This part joins a laser cutting head to the robot's wrist. The head, with its share of fibre and hoses, weighs about 4 kg and sees up to 3 g.

Heights are from the wrist's last axis, which is level; the beam is vertical. On the wrist side is a flat 54 mm face with a 36 mm pilot standing out 3 mm, and four M5 threads on a 44 mm circle at 45°. On the head side is a face 64 mm wide, with upright edges rounded to 8 mm, so that the middle 48 mm is flat. Four M5 screws come through it at ±26 mm across, where the rounding has just begun, and heights −21 and −6. They enter 12 mm. Keep the two faces no more than 110 mm apart.

In between, a sensor amplifier must stand upright with its plug free below: body 20 mm across and 92 mm long, under a flange with two M4 screws 34 mm apart. Beside it goes an M6 post for hoses. Two spare M6 threads on one side would help dealers add accessories. It's 300 a year, in spatter and dust.

The amplifier sets the height: its 92 mm body stands upright between head and wrist, inside the bracket. That is a block 100 mm high, 92 mm long and 68 mm wide, milled from 6061-T6 and anodised.

A pocket of 42 × 86 mm, 82 mm deep, opens toward the head. It saves weight at the end of the arm and lets the four wrist screws go in from inside, before the head closes it. Left standing are a 10 mm back, 13 mm sides and 7 mm top and bottom. The sides take the head's M5 threads, 16 mm deep. Each side bears on the head over only 3 mm, between the pocket and the head's rounded edge. Its two screws pull 2 mm outside that strip, so they bend the side and load the strip's outer edge well above the average. Fully tightened, to about 7 kN each, and spread over 40 mm of height, they would press with 14,000 / (3 × 40) = 117 MPa on average, and the edge could yield. So tighten them to only 3 N·m, about 3.5 kN each: the average falls to 58 MPa, under a quarter of what 6061-T6 yields at, which leaves room for the edge. With a friction of 0.15 the four screws still hold 4 × 3,500 × 0.15 = 2,100 N, many times the head's pull.

A 21 mm hole runs down through top and bottom for the amplifier, with its M4 threads beside it. The post's M6 thread lies over a rounded pocket corner, where the top is about 14 mm thick. Two more M6 threads in one side are spare.

At 3 g the head pulls with 4 × 9.81 × 3 = 118 N, which is nothing for such walls; they are there for stiffness. A 36 mm recess, 4 mm deep, centres the bracket on the pilot.

The model, in build123d:

```python
"""Head bracket."""

import math
from collections import namedtuple
from build123d import *

def polar(radius, angle, centre=(0, 0)):
    return (centre[0] + radius * math.cos(math.radians(angle)), centre[1] + radius * math.sin(math.radians(angle)))


def circle_of(count, diameter, first=0, centre=(0, 0)):
    return [polar(diameter / 2, first + 360 * k / count, centre) for k in range(count)]


def grid(us, vs):
    return [(u, v) for u in us for v in vs]


PITCH = {3: 0.5, 4: 0.7, 5: 0.8, 6: 1, 8: 1.25, 10: 1.5, 12: 1.75, 16: 2}
TAP_DRILL = {3: 2.5, 4: 3.3, 5: 4.2, 6: 5, 8: 6.8, 10: 8.5, 12: 10.2, 16: 14}
CLEAR = {3: 3.4, 4: 4.5, 5: 5.5, 6: 6.6, 8: 9, 10: 11, 12: 13.5, 16: 17.5}
BRACKET_LENGTH = 92
BRACKET_SCREWS = circle_of(4, 44, 45)
HEAD_X = (-34, 48)
BRACKET_Z = (-45, 55)
AMPLIFIER_AT = (84, 0)
HOSE_POST = (84, 20)
HEAD_SCREWS = grid([-26, 26], [-21, -6])


def spot(up, u, v, w):
    """The point at w along the axis that up names, and at u, v along the other two."""
    point = [u, v]
    point.insert("XYZ".index(up[1]), w)
    return Vector(*point)


def way(up):
    return spot(up, 0, 0, 1 if up[0] == "+" else -1)


def seat(up, at=(0, 0), level=0, turn=0):
    """A place whose z points along up, and whose x lies at the angle turn from u toward v."""
    return Plane(spot(up, *at, level), spot(up, *polar(1, turn), 0), way(up)).location


def outline(*corners):
    """A flat face through corners (u, v), or (u, v, radius) where they are rounded."""
    face = Face(Wire.make_polygon([c[:2] for c in corners]))
    for u, v, *radius in corners:
        if radius and radius[0]:
            face = face.fillet_2d(radius[0], [face.vertices().sort_by_distance((u, v, 0))[0]])
    return face if face.normal_at().Z > 0 else -face


def oblong(us, vs, radius=0):
    return outline((us[0], vs[0], radius), (us[1], vs[0], radius), (us[1], vs[1], radius), (us[0], vs[1], radius))


def about(middle, size):
    return (middle - size / 2, middle + size / 2)


def belt_line(r0, r1, distance):
    """The face inside a band round two circles on the u axis."""
    angle, far = math.degrees(math.acos((r0 - r1) / distance)), (distance, 0)
    a, b, c, d = polar(r0, angle), polar(r0, -angle), polar(r1, -angle, far), polar(r1, angle, far)
    return Face(Wire([Edge.make_three_point_arc(a, (-r0, 0), b), Edge.make_line(b, c), Edge.make_three_point_arc(c, (distance + r1, 0), d), Edge.make_line(d, a)]))


def laid(up, face, level):
    return Plane(spot(up, 0, 0, level), spot(up, 1, 0, 0), spot(up, 1, 0, 0).cross(spot(up, 0, 1, 0))).location * face


def prism(up, face, start, end, taper=0, edge=0):
    """The face drawn out along up from start to end, with draft and a rounded far edge."""
    with BuildPart() as made:
        extrude(laid(up, face, start), abs(end - start), dir=spot(up, 0, 0, end - start).normalized(), taper=taper)
        if edge:
            fillet(made.faces().sort_by(Axis((0, 0, 0), spot(up, 0, 0, end - start)))[-1].edges(), edge)
    return made.part


def spun(up, at, *corners):
    """A round solid about the axis up through at; corners are (radius, level) or (radius, level, fillet)."""
    return seat("+" + up[1], at) * Solid.revolve(Plane.XZ * outline(*corners), 360, Axis.Z)


Bore = namedtuple("Bore", "points d top floor cored lead", defaults=(0, 0))  # round seat or spot face; lead: the chamfer at its mouth, given as that level
Drill = namedtuple("Drill", "points d top floor")
Ream = namedtuple("Ream", "points d top floor")
Tap = namedtuple("Tap", "points d top floor")
Flat = namedtuple("Flat", "us vs top floor")
Recess = namedtuple("Recess", "us vs radius top floor")
Slot = namedtuple("Slot", "start end width top floor")
Flare = namedtuple("Flare", "points d arcs top")  # bell mouth of a bore: arcs (radius, angle at its end) from the wall out to the face


def flare_arcs(cut):
    """Each arc of a bell mouth as (centre, radius, from, to), with its centre given as (height over the face, radius)."""
    at, start, arcs = (0, cut.d / 2), -90, []
    for radius, angle in cut.arcs:
        arcs.append((polar(-radius, start, at), radius, start, angle - 90))
        at, start = polar(radius, angle - 90, arcs[-1][0]), angle - 90
    return [((z - at[0], r), *rest) for (z, r), *rest in arcs]


def drilled(up, at, d, top, floor):
    depth = abs(top - floor)
    return seat(up, at, top) * spun("+Z", (0, 0), (0, 0), (0, -depth - d / 2 * math.tan(math.radians(20))), (d / 2, -depth), (d / 2, 0))


def cutters(up, cut):
    sense = 1 if up[0] == "+" else -1
    if isinstance(cut, (Flat, Recess)):
        return [prism(up, oblong(cut.us, cut.vs, getattr(cut, "radius", 0)), cut.floor, cut.top)]
    if isinstance(cut, Slot):
        (u0, v0), (u1, v1) = cut.start, cut.end
        shape = Pos(u0, v0) * Rot(0, 0, math.degrees(math.atan2(v1 - v0, u1 - u0))) * belt_line(cut.width / 2, cut.width / 2, math.dist(cut.start, cut.end))
        return [prism(up, shape, cut.floor, cut.top)]
    if isinstance(cut, Flare):
        arcs = [[polar(radius, a, centre)[::-1] for a in (start, (start + end) / 2, end)] for centre, radius, start, end in flare_arcs(cut)]
        side = Wire([*(Edge.make_three_point_arc(*arc) for arc in arcs), *Wire.make_polygon([arcs[-1][2], (0, 0), (0, arcs[0][0][1]), arcs[0][0]], close=False).edges()])
        return [seat(up, at, cut.top) * Solid.revolve(Plane.XZ * Face(side), 360, Axis.Z) for at in cut.points]
    if isinstance(cut, Bore):
        r = cut.d / 2
        mouth = [(r, cut.lead - sense * 0.5), (r + 0.5, cut.lead), (r, cut.lead + sense * 0.5)] if cut.lead else []
        return [spun(up, at, (0, cut.floor), (r, cut.floor), *mouth, (r, cut.top + sense * bool(mouth)), (0, cut.top + sense * bool(mouth))) for at in cut.points]
    if isinstance(cut, Tap):
        r, core, depth = cut.d / 2, TAP_DRILL[cut.d] / 2, abs(cut.top - cut.floor)
        end = depth + 2 * PITCH[cut.d]
        hole = spun("+Z", (0, 0), (0, 0), (0, -end - core * math.tan(math.radians(20))), (core, -end), (core, -depth), (r, -depth), (r, 0))
        return [seat(up, at, cut.top) * hole for at in cut.points]
    return [drilled(up, at, cut.d, cut.top, cut.floor - sense * isinstance(cut, Ream)) for at in cut.points]


def machine(sides, places=(Location(),)):
    """Takes the features of each side out of the part being built, at each of these places."""
    add([place * solid for place in places for up, cuts in sides.items() for cut in cuts for solid in cutters(up, cut)], mode=Mode.SUBTRACT, clean=False)


Block = namedtuple("Block", "up us vs radius levels")
BRACKET_BACK = HEAD_X[1] + BRACKET_LENGTH
BRACKET_BLOCK = Block("+X", about(0, 68), BRACKET_Z, 8, (HEAD_X[1], BRACKET_BACK))
AMPLIFIER_SCREWS = grid([AMPLIFIER_AT[0] - 17, AMPLIFIER_AT[0] + 17], [0])
SIDE_SCREWS = grid([66, 90], [-28])  # two spare threads for accessories; they open into the pocket, so M6 x 12 screws close them until they are used
BRACKET_CUTS = {"-X": [Recess(about(0, 42), (BRACKET_Z[0] + 7, BRACKET_Z[1] - 7), 12, HEAD_X[1], BRACKET_BACK - 10), Tap(HEAD_SCREWS, 5, HEAD_X[1], HEAD_X[1] + 16)],
                "+X": [Bore([(0, 0)], 36, BRACKET_BACK, BRACKET_BACK - 4, 0, BRACKET_BACK), Drill(BRACKET_SCREWS, CLEAR[5], BRACKET_BACK, BRACKET_BACK - 11)],
                "+Z": [Drill([AMPLIFIER_AT], 21, BRACKET_Z[1], BRACKET_Z[0] - 1), Tap(AMPLIFIER_SCREWS, 4, BRACKET_Z[1], BRACKET_Z[1] - 9), Tap([HOSE_POST], 6, BRACKET_Z[1], BRACKET_Z[1] - 12)],
                "-Y": [Tap(SIDE_SCREWS, 6, BRACKET_BLOCK.us[0], BRACKET_BLOCK.us[0] + 15)]}
block = BRACKET_BLOCK
cuts = BRACKET_CUTS

with BuildPart() as piece:
    extrude(laid(block.up, oblong(block.us, block.vs, block.radius), block.levels[0]), block.levels[1] - block.levels[0], dir=way(block.up))
    machine(cuts)

result = piece.part
```
